Inside a sealed underwater lamp, this part gathers the light of a 15 W LED into a broad beam whose direct light spreads no more than about 100°. It sits in a 22 mm bore between a flat glass window and the LED module's face, which are 10.2 mm apart. The LED's lens is a dome 7 mm wide and 3.5 mm high in the middle of that face. The space is dry but warm, nothing loads the part, and 200 are used each year.

I turn it from 6061-T6 bar and polish the inside. Polished metal needs no reflective coating that warmth could lift, and 200 small rings a year do not call for a tool.

The outside is 21.8 mm and the length 10 mm, so it drops into the bore and has 0.2 mm to spare between module and glass. A 9 mm hole at the back clears the LED's dome by 1 mm all round.

From there a cone opens to 20 mm at the front. Seen from the LED's middle, the front rim stands at 45°, so direct light spreads 90°. Light that leaves more steeply meets the cone, which slopes 31° to the axis: a ray at 60° is turned to about 3°, nearly straight ahead. The front edge is still 0.9 mm thick, enough to turn cleanly.

CAD program (build123d, mm):

```python
"""Reflector."""

from build123d import *

LAMP_BORE = 22
REFLECTOR_L = 10


def outline(points):
    """A face through (x, y) corners; (x, y, r) is reached by an arc, clockwise if r is positive."""
    with BuildSketch() as sketch:
        with BuildLine():
            for a, b in zip(points, points[1:] + points[:1]):
                RadiusArc(a[:2], b[:2], b[2]) if len(b) == 3 else Line(a[:2], b)
        make_face()
    face = sketch.face()
    return face if face.normal_at().Z > 0 else -face


def half_section(points):
    """The (radius, z) outline of a round piece, to be revolved."""
    return Plane.XZ * outline(points)


def turned(outside, inside):
    """The half section between an outside and an inside line."""
    back = [(*p[:2], *(-r for r in q[2:])) for p, q in zip(inside, [*inside[1:], ()])]
    return half_section([*outside, *reversed(back)])


def reflector_lines():
    r = LAMP_BORE / 2 - 0.1
    return [(r, 0), (r, -REFLECTOR_L)], [(r - 0.9, 0), (4.5, 1 - REFLECTOR_L), (4.5, -REFLECTOR_L)]


with BuildPart() as part:
    revolve(turned(*reflector_lines()))

result = part.part
```
